- Brings a breaker's lever back down after a trip. Needed: 400,000 a year.
- It sits round a fixed boss 6.4 mm in diameter on the lever's axis, in a space 3.9 mm long.
- Fixed anchor: a round post of 5.4 mm, centred 9.9 mm from the axis at −82°.
- Moving anchor: a 1.7 mm stud on the lever, 5.9 mm from the axis. It stands at 146° with the lever off and turns 61° anticlockwise to on.
- It must push the lever clockwise at every angle. Torque may rise by no more than 10 N mm over the swing, since the finger has to overcome it.
- It must never grip the boss.
- Indoors, near warm copper; no maintenance.

A torsion spring fits a short space round a boss and needs no fastening: each leg simply bears on its post. Stainless 301 wire needs no coating.

The wire is 0.5 mm. Fitted, with the lever off, it has 1,225° of coil, or 3.4 turns, at a mean radius of 3.7. The wire in the coil is 79 mm long, so the rate is E I / L = 185,000 x 0.00307 / 79 = 7.2 N mm per radian. Over 61° the torque rises by under 8 N mm.

Switching on winds it tighter. The inside diameter falls from 6.9 to about 6.55 mm, still clear of the 6.4 boss.

At a pitch of 0.6 the coil is 2.5 mm long, within the 3.9.

The fixed leg is 10.5 mm long and passes its post by about 3 mm. The moving leg, at 5.2 mm, passes the stud by 1.7, so neither slips off. Preload has to come from winding it up at fitting. A coil made at 1,225° would give none: with the lever off, its legs would only just touch the post and the stud. So the free coil is 45° more open, 1,180° at a mean radius of 3.84 mm, with the same length of wire. Fitting winds it up to 1,225°, and it pushes with 5.6 N mm at off and about 13 at on.

CAD program (build123d, mm):

```python
"""Return spring, free, as it is made. The lever's axis is Z; all is turned 35 degrees anticlockwise from the brief's angles. Fitting turns the moving leg on by PRELOAD."""

from build123d import *

FITTED_RADIUS, FITTED_ANGLE, PRELOAD = 3.7, 1225, 45  # the coil with the lever off; how far fitting winds it up to get there
FREE_ANGLE = FITTED_ANGLE - PRELOAD
FREE_RADIUS = FITTED_RADIUS * FITTED_ANGLE / FREE_ANGLE  # the same length of wire
RETURN_SPRING = dict(wire=0.5, radius=FREE_RADIUS, pitch=0.6, angle=FREE_ANGLE, legs=(10.5, 5.2))


def turned(point, angle):
    return Vector(point).rotate(Axis.Z, angle)


def wound(section, radius, pitch, angle, legs, hand=1):
    """Wire or bar coiled about Z from (radius, 0, 0), with a straight leg at each end; hand is -1 for a left-hand coil."""
    rise = pitch * angle / 360
    coil = Edge.make_helix(pitch, rise, radius, lefthand=hand < 0)
    start = Plane.XZ * Pos(radius, 0) * section
    with BuildPart() as piece:
        sweep(start, coil, is_frenet=True)
        extrude(start, legs[0], dir=(0, -hand, 0))
        extrude(Pos(Z=rise) * Rot(Z=hand * angle) * start, legs[1], dir=turned((0, hand), hand * angle))
    return piece.part


def make_torsion_spring(wire, **coil):
    return wound(Circle(wire / 2), **coil)


result = make_torsion_spring(**RETURN_SPRING)
```
